One small gear on a motor shaft drives both feed rolls of a welding wire feeder.

- Shaft: 10 mm, with a flat 4 mm from its axis; 350 rpm; 3 N m lasting, 8 N m peak.
- Mating gears: two, each module 1.25, 32 teeth, 20°, 10 mm wide, at 32.5 mm centres.
- The shaft ends 20 mm beyond the start of the gears' width, and the pinion may use all of that.
- It must come off toward the shaft's end with one hand tool, for service.
- Wire dust, hardly any grease.
- Needed: 150 a year.

Centres and module settle the teeth: 2 × 32.5 / 1.25 − 32 = 20. That is enough to hob without undercut.

If one mesh took the whole peak, the tooth force would be 8 / 0.0125 = 640 N, and the root stress about 640 / (10 × 1.25 × 0.32) = 160 MPa. 42CrMo4 bears that without hardening, and stands dry running better than plain steel.

The blank is turned with a hub of 21 mm beside the teeth. The tooth roots lie at 21.9 mm, so the hob runs out over the hub without touching it. The hub is 10 mm long and fills the shaft's length. An M4 set screw in its middle bears on the flat, and one hex key frees the pinion. That screw alone would be too weak for the drive: handbooks let an M4 slip at about 1.7 kN, here 1.7 × 5 = 8.5 N m, and ask for at least four times the load where it varies, 32 N m at the peaks. So the bore has a flat too, 4.05 mm from the axis over all 20 mm; the shaft's flat runs as far. The bore is wire-cut to that shape from a drilled hole of 7 mm, which stays 0.55 mm clear of the flat. The peak presses with 8 / 0.00195 = 4100 N on half that flat, 2.93 × 20 mm, or 70 MPa on average and 2 × 70 = 140 MPa at its edge, which steel bears, and the screw only keeps the pinion from sliding. With 0.05 mm of play between the flats, the edge bears first, and harder, until it beds in. Whether this fit stays tight through repeated 8 N m peaks is to be tested.

CAD program (CadQuery, mm):

```python
"""Feed pinion. The gears' width starts at z = 15.5, and the shaft ends at z = 35.5."""

import math
import cadquery as cq

LEAD_IN = 0.5  # chamfer on bores, spigots and shaft ends


def sin(degrees):
    return math.sin(math.radians(degrees))


def cos(degrees):
    return math.cos(math.radians(degrees))


def polar(radius, degrees):
    return radius * cos(degrees), radius * sin(degrees)


GEAR_MODULE = 1.25
PINION_TEETH = 20
GEAR_Z = 15.5
GEAR_WIDE = 10
BACKLASH = 0.1
MOTOR_SHAFT = 10
BORE_FLAT = 4.05  # from the axis; the shaft's own flat lies at 4


def gear_outline(teeth, plane):
    """Involute teeth, 20 degrees; one stands on +x."""
    pitch = GEAR_MODULE * teeth / 2
    base, root, tip = pitch * cos(20), pitch - 1.25 * GEAR_MODULE, pitch + GEAR_MODULE
    involute = lambda r: math.degrees(math.tan(math.acos(base / r)) - math.acos(base / r))
    half = lambda r: 90 / teeth - math.degrees(BACKLASH / 2 / pitch) + involute(pitch) - involute(max(r, base))
    start = max(base, root + 0.3)
    middle = (start + tip) / 2
    wire = plane.moveTo(*polar(root, -half(root)))
    for k in range(teeth):
        angle = 360 * k / teeth
        if k > 0:
            wire = wire.lineTo(*polar(root, angle - half(root)))
        wire = (
            wire.lineTo(*polar(start, angle - half(start)))
            .threePointArc(polar(middle, angle - half(middle)), polar(tip, angle - half(tip)))
            .lineTo(*polar(tip, angle + half(tip)))
            .threePointArc(polar(middle, angle + half(middle)), polar(start, angle + half(start)))
            .lineTo(*polar(root, angle + half(root)))
        )
    return wire.close()


PINION_HUB = (21, 10)
TOP = GEAR_Z + GEAR_WIDE

hub = (
    cq.Workplane("XY", origin=(0, 0, TOP))
    .circle(PINION_HUB[0] / 2)
    .extrude(PINION_HUB[1])
    .faces(">Z")
    .edges()
    .chamfer(LEAD_IN)
)

# the bore's flat, which takes the torque
flat_half = math.sqrt((MOTOR_SHAFT / 2) ** 2 - BORE_FLAT**2)
bore = (
    cq.Workplane("XY", origin=(0, 0, GEAR_Z - 1))
    .moveTo(BORE_FLAT, flat_half)
    .threePointArc((-MOTOR_SHAFT / 2, 0), (BORE_FLAT, -flat_half))
    .close()
    .extrude(GEAR_WIDE + PINION_HUB[1] + 2)
)

# M4 screw onto the shaft's flat
pinion_screw = (
    cq.Workplane("YZ", origin=(BORE_FLAT - 0.5, 0, TOP + PINION_HUB[1] / 2))
    .circle(4 / 2)
    .extrude(PINION_HUB[0] / 2 - BORE_FLAT + 1)
)

pinion = (
    gear_outline(PINION_TEETH, cq.Workplane("XY", origin=(0, 0, GEAR_Z)))
    .extrude(GEAR_WIDE)
    .union(hub)
    .cut(bore)
    .cut(pinion_screw)
)

result = pinion
```
